A powered elbow swings 130°, and this cam on its shaft must press a small switch at each end of that travel. Heights are from the inner ring of the shaft's bearing, on which the cam rests.

- Shaft: 7.97 mm, with a 2 mm cross pin 7.2 mm up.
- The bearing's inner ring is 10.6 mm across; its outer ring stands still.
- A wheel turns 9.5 mm up.
- Plungers: 17 mm from the axis, 2.9 mm up and square to the radius. At each limit the free tip stands 0.5 mm beyond the radius that lies at right angles to the pin.
- Each plunger must be pressed 0.8 mm there; it bottoms at 0.9 mm, flush with the switch's case. It is of acetal, and pushes back with up to 1.5 N.
- The arm can run 2° past each limit before a hard stop, and the switch must survive that.
- Greased surroundings; 200 a year.

The overrun shapes this piece. Two degrees at 17 mm radius is 0.6 mm, and the plunger has only 0.1 mm left, so something must give by at least 0.5 mm. A rigid arm would crush the switch.

The cam therefore has a leaf, 1.2 mm thick and 5 mm high. From its root to the plunger it is about 10 mm long, and the plunger's push at a limit bends it by about 0.2 mm, at about 12 MPa. Acetal takes that repeatedly. On the plunger, which is acetal too, it would wear if it rubbed, but the pad meets it head-on and slides by less than 0.1 mm. The outline is milled, with 1.5 mm radii at the leaf's root.

The leaf ends in a pad 3.2 mm wide, the same on both sides. If the leaf were rigid, 2.6 mm would do: half of that, 1.3 mm, less the 0.5 mm gap, is the 0.8 mm press. But the leaf's stiffness is about 6.4 N/mm, so the plunger's 1.5 N bends it by 0.23 mm, and a 2.6 mm pad would press only about 0.6 mm. The wider pad's half width, 1.6 mm, less the gap and the bend, gives 0.87 mm. But the bent pad leans, and its inner edge, 7.8 mm from the leaf's root, lands on the switch's case; that leaves a press of about 0.82 mm, however hard the plunger pushes back, with about 16 MPa in the leaf. An overrun bends the leaf by 0.7 mm at that edge, at about 60 MPa, which is only just below acetal's yield of about 65 MPa. The case takes that push, and the plunger comes back out to about 0.7 mm.

The hub is 12 mm across and 9.4 mm long, which leaves 0.1 mm to the wheel. A 10.4 mm nose, 0.4 mm high, keeps it off the bearing's outer ring. The pin's hole runs square to the leaf.

The part in build123d (millimetres):

```python
"""Limit cam. z = 0 lies on the inner ring of the shaft's bearing. The leaf gives way if the arm runs on to a hard stop, and saves the switch."""

import math
from build123d import *

def polar(r, angle, about=(0, 0)):
    return (about[0] + r * math.cos(math.radians(angle)), about[1] + r * math.sin(math.radians(angle)))


BEARINGS = {"684": (4, 9, 4), "686": (6, 13, 5), "688": (8, 16, 5)}  # bore, outside, width
CHEEK_Z = 17
WORM_Z = -5.5
WHEEL_W = 4
DOWEL_D = 2
CAM_D = 12
CAM_NOSE_D = 10.4
CAM_PIN_Z = -9.8
LEAF_T, LEAF_H, LEAF_ROOT_R, LEAF_PAD = 1.2, 5, 1.5, (4, 3.2)  # the pad's width makes up for what the plunger bends the leaf
SWITCH_R = 17
END_PLAY = 0.1
UP = (Align.CENTER, Align.CENTER, Align.MIN)
SLEEVE_FOOT = WORM_Z - WHEEL_W / 2
CAM_L, CAM_NOSE_L, CAM_BORE = CHEEK_Z + SLEEVE_FOOT - END_PLAY, 0.4, BEARINGS["688"][0]


def cam_outline():
    """The hub, the leaf, and the pad at its end that presses the plungers."""
    (long, wide), half, r = LEAF_PAD, LEAF_T / 2, LEAF_ROOT_R
    root, neck = math.sqrt((CAM_D / 2 + r) ** 2 - (half + r) ** 2), SWITCH_R - long / 2
    blend = math.degrees(math.atan2(half + r, root))
    side = [(root, half), (neck - 2, half), (neck, wide / 2), (neck + long, wide / 2)]
    points = [*((x, -y) for x, y in side), *side[::-1]]
    fillets = [Edge.make_three_point_arc((root, s * half), polar(r, s * (225 + blend / 2), (root, s * (half + r))), polar(CAM_D / 2, s * blend)) for s in (1, -1)]
    return Face(Wire([*(Edge.make_line(a, b) for a, b in zip(points, points[1:])), *fillets, Edge.make_three_point_arc(*(polar(CAM_D / 2, a) for a in (blend, 180, -blend)))]))


with BuildPart() as cam:
    Cylinder(CAM_NOSE_D / 2, CAM_NOSE_L, align=UP)
    with Locations((0, 0, CAM_NOSE_L)):
        Cylinder(CAM_D / 2, CAM_L - CAM_NOSE_L, align=UP)
    extrude(Pos(0, 0, CAM_NOSE_L) * cam_outline(), LEAF_H, dir=(0, 0, 1))
    Hole(CAM_BORE / 2)
    with Locations((0, 0, CHEEK_Z + CAM_PIN_Z)):
        Cylinder(DOWEL_D / 2, 2 * CAM_D, rotation=(90, 0, 0), mode=Mode.SUBTRACT)

result = cam.part
```
